Please design the conductor that joins three heater tubes at one end, so that they run in parallel. Each tube draws 3.4 A at 220 V. The supply wire arrives at one of the outer tubes.

The tubes end in M4 studs, 7 long, standing on flat ceramic shoulders of 8 diameter. The studs are in a row 70 apart. A wave washer, 0.5 when flat, and a nut 3.2 high go on top of the conductor.

Earthed sheet lies 15 below the studs' centres and 25 above them, and another sheet stands 14 behind the shoulders' face. Keep at least 8 of air to all of it. The space is hot, around 200 °C, and the tubes shift a little as they warm. Two go in each machine: 800 a year.

The link must carry current in a hot place and leave the tubes some freedom. A straight strip of brass C260, 1 mm thick and 10 mm wide with round ends, is laser cut and used as it is, with no bend or insulation.

From the supplied stud, 6.8 A flows on to the other two tubes. The narrowest section is beside a hole: (10 − 5) × 1 = 5 mm², so 1.4 A/mm², which adds little heat.

The 5 mm holes give each M4 stud 0.5 mm all round, for pitch errors and growth. With washer and nut the stack is 4.7 mm, which the 7 mm stud takes. The strip's lower edge is 5 mm below the studs' centres, leaving 10 mm to the earthed sheet beneath.

The part in CadQuery (millimetres):

```python
"""Lower link. Y points up, and the studs' centres lie at Y = 147; Z = 0 is the shoulders' face."""

import cadquery as cq

SHEET = 1
CLEAR = 5
LOWER_HEATERS = [(-70, 147), (0, 147), (70, 147)]
LINK_W = 10

length = LOWER_HEATERS[-1][0] - LOWER_HEATERS[0][0] + LINK_W

result = (
    cq.Workplane("XY")
    .pushPoints([LOWER_HEATERS[1]])
    .slot2D(length, LINK_W)
    .pushPoints(LOWER_HEATERS)
    .circle(CLEAR / 2)
    .extrude(SHEET)
)
```
